- Magnet body of a spring-applied holding brake: it pulls a steel armature, 72 mm across, over 0.2 mm (0.3 mm when worn) against six springs of 55 N.
- Datum: the wall it is screwed to, forward positive; angles anticlockwise from the right, seen from the front. The armature's released face is at 22.
- Centring bore in the wall: 35.02 mm. The bearing there ends at -3.5; its inner ring, 21.4 mm across, turns.
- Shaft: 18 mm.
- Coil: 53.8 x 37.7 x 15.7 mm, 12 W, two leads out at 270° through a silicone sleeve, 4.5 mm outside, 3.5 mm inside and 2.8 mm long.
- Springs: 6 mm outside, 15 mm long when compressed.
- At R 31.25, 90/210/330°: M4 screws from the rear, 7.5 mm in; M3 from the front, 7.2 mm in.
- Lead guides, 15.6 mm wide from R 28.9 outward, pass at 30 and 150°. A plug 8.8 mm wide rests on the body at R 29.9, 270°.
- Housing bore: 78.6 mm.
- 4,000 a year.

The body has to conduct flux, so it is soft steel, S235, turned from a slug, with groove, notches and pockets milled.

The coil groove runs from 37.5 to 54 mm and is 16.5 mm deep. That leaves a 5.5 mm floor, whose section at the inner pole is π · 37.5 · 5.5 = 648 mm² for a pole face of 758 mm²: close enough not to choke it. The pull is still to be tested.

The outer pole, out to 72 mm, holds everything else. Six spring pockets, 15 mm deep, sit at R 31.25 every 60° from 0°. The screws fall between them, M3 and M4 on the same three axes from opposite sides. Three notches 20 mm wide pass the guides and seat the plug.

A 2 mm spigot centres the body and stops 1.5 mm short of the bearing; a relief in its end keeps it off the turning inner ring. The coil's leads come down a 3 mm slit into a 4.5 mm hole at 270°, so they need no threading through.

CAD program (build123d, mm):

```python
"""Brake body."""

import math
from build123d import *

REAR_BEARING = (15, 35, 11, 21.4)
TEETH = 12
PITCH = 360 / TEETH
PHASE_TEETH = (6, 5, 4)  # the middle one sets the lead guide at 150 degrees
THERMOSTAT_TEETH = (0, 1, 2)  # the middle one sets the lead guide at 30 degrees
PHASE_WAY, THERMOSTAT_WAY, BRAKE_WAY = PITCH * PHASE_TEETH[1], PITCH * THERMOSTAT_TEETH[1], 270
WAY_R = 32.5
LEAD_PLUG_T = 5.2
GUIDE_T = 1
GUIDE_FLOOR = WAY_R - LEAD_PLUG_T / 2
GUIDE_BACK = GUIDE_FLOOR - GUIDE_T
BRAKE_D, BRAKE_L, BRAKE_BORE = 72, 22, 21
BRAKE_PILOT_L, BRAKE_RELIEF_D, BRAKE_RELIEF_L = 2, 28, 1  # the floating bearing has 1.5 of room, and its inner ring a relief
BRAKE_GROOVE, BRAKE_GROOVE_DEPTH = (37.5, 54), 16.5
BRAKE_R = 31.25
BRAKE_SCREWS, BRAKE_SPRINGS = (90, 210, 330), 6
NOTCH_W, NOTCH_FLOOR, NOTCH_R = 20, GUIDE_BACK - 0.4, 3.2  # the brake slides over the lead guides
BRAKE_NOTCHES = {PHASE_WAY: NOTCH_FLOOR, THERMOSTAT_WAY: NOTCH_FLOOR, BRAKE_WAY: GUIDE_FLOOR}  # angle: floor
BRAKE_LEAD_D = 4.5
BRAKE_LEAD_Z = 16
LEAD_SLIT_W, LEAD_SLIT_DEPTH = 3, 4.5  # the coil's leads come down this slit into their hole, and the sleeve is pushed over them
SPACER_THREAD_L, SPACER_DRILL_L, BRAKE_THREAD_L, BRAKE_DRILL_L = 8.5, 11, 9, 11.5
SPRING_POCKET = 6.3
SPRING_POCKET_L = 15
COARSE = {2.5: 0.45, 3: 0.5, 4: 0.7, 5: 0.8}  # thread pitches
ON_FLOOR = (Align.CENTER, Align.CENTER, Align.MIN)
HANGING = (Align.CENTER, Align.CENTER, Align.MAX)


def polar(radius, angle):
    return radius * math.cos(math.radians(angle)), radius * math.sin(math.radians(angle))


def ring_of(radius, angles, z=0):
    return [(*polar(radius, angle), z) for angle in angles]


def turned(point, angle):
    cos, sin = polar(1, angle)
    return (point[0] * cos - point[1] * sin, point[0] * sin + point[1] * cos, *point[2:])


def outline(corners, plane=Plane.XY):
    """A face from corners (x, y) or (x, y, corner radius)."""
    with BuildSketch(plane) as sketch:
        with BuildLine():
            FilletPolyline([c[:2] for c in corners], radius=[c[2] if len(c) > 2 else 0 for c in corners], close=True)
        make_face()
    face = sketch.sketch.face()
    return face if face.normal_at().dot(plane.z_dir) > 0 else -face


def section(corners):
    """The half section of a round piece, from corners (diameter, z) or (diameter, z, corner radius)."""
    return outline([(d / 2, *rest) for d, *rest in corners], Plane.XZ)


def drilled(diameter, depth):
    """A blind hole down from z = 0, with the drill's point."""
    return [(0, 0), (diameter, 0), (diameter, -depth), (0, -depth - 0.18 * diameter)]


def tapped(size, thread, depth):
    """A tapped blind hole down from z = 0."""
    core = size - COARSE[size]
    return [(0, 0), (size, 0), (size, -thread), (core, -thread), *drilled(core, depth)[2:]]


def hole_shape(corners):
    with BuildPart() as hole:
        revolve(section(corners), Axis.Z)
    return hole.part


def radial(radius, angle, z=0):
    """A place whose z points away from the axis."""
    return Rot(0, 0, angle) * Pos(radius, 0, z) * Rot(0, 90, 0)


def flipped(points):
    return [Pos(*p) * Rot(180, 0, 0) for p in points]


BRAKE_PILOT_D = REAR_BEARING[1] - 0.02
BRAKE_BACK = [(BRAKE_PILOT_D - 0.6, -BRAKE_PILOT_L), (BRAKE_PILOT_D, 0.3 - BRAKE_PILOT_L), (BRAKE_PILOT_D, 0), (BRAKE_D - 1, 0), (BRAKE_D, 0.5)]
BRAKE_RELIEF = [(BRAKE_RELIEF_D, -BRAKE_PILOT_L), (BRAKE_RELIEF_D - 2 * BRAKE_RELIEF_L, BRAKE_RELIEF_L - BRAKE_PILOT_L), (BRAKE_BORE, BRAKE_RELIEF_L - BRAKE_PILOT_L)]


def notch_corners(angle, floor):
    beyond = BRAKE_D / 2 + 5
    return [turned(c, angle) for c in ((beyond, NOTCH_W / 2), (floor, NOTCH_W / 2, NOTCH_R), (floor, -NOTCH_W / 2, NOTCH_R), (beyond, -NOTCH_W / 2))]


inner, outer = BRAKE_GROOVE
floor = BRAKE_L - BRAKE_GROOVE_DEPTH
with BuildPart() as body:
    revolve(section([*BRAKE_RELIEF[::-1], *BRAKE_BACK, (BRAKE_D, BRAKE_L - 0.3), (BRAKE_D - 0.6, BRAKE_L), (outer, BRAKE_L), (outer, floor), (inner, floor),
                     (inner, BRAKE_L), (BRAKE_BORE, BRAKE_L)]), Axis.Z)
    for notch in BRAKE_NOTCHES.items():
        extrude(outline(notch_corners(*notch)), BRAKE_L, mode=Mode.SUBTRACT)
    with Locations((0, 0, BRAKE_L)), PolarLocations(BRAKE_R, BRAKE_SPRINGS):
        Cylinder(SPRING_POCKET / 2, SPRING_POCKET_L, align=HANGING, mode=Mode.SUBTRACT)
    with Locations(*ring_of(BRAKE_R, BRAKE_SCREWS, BRAKE_L)):
        add(hole_shape(tapped(3, SPACER_THREAD_L, SPACER_DRILL_L)), mode=Mode.SUBTRACT)
    with Locations(*flipped(ring_of(BRAKE_R, BRAKE_SCREWS))):
        add(hole_shape(tapped(4, BRAKE_THREAD_L, BRAKE_DRILL_L)), mode=Mode.SUBTRACT)
    with Locations(radial(outer / 2 - 1, BRAKE_WAY, BRAKE_LEAD_Z)):
        Cylinder(BRAKE_LEAD_D / 2, BRAKE_D / 2, align=ON_FLOOR, mode=Mode.SUBTRACT)
    with Locations((0, 0, BRAKE_L)), PolarLocations(outer / 2 - 1, 1, BRAKE_WAY):
        Box(BRAKE_D / 2, LEAD_SLIT_W, LEAD_SLIT_DEPTH, align=(Align.MIN, Align.CENTER, Align.MAX), mode=Mode.SUBTRACT)

result = body.part
```
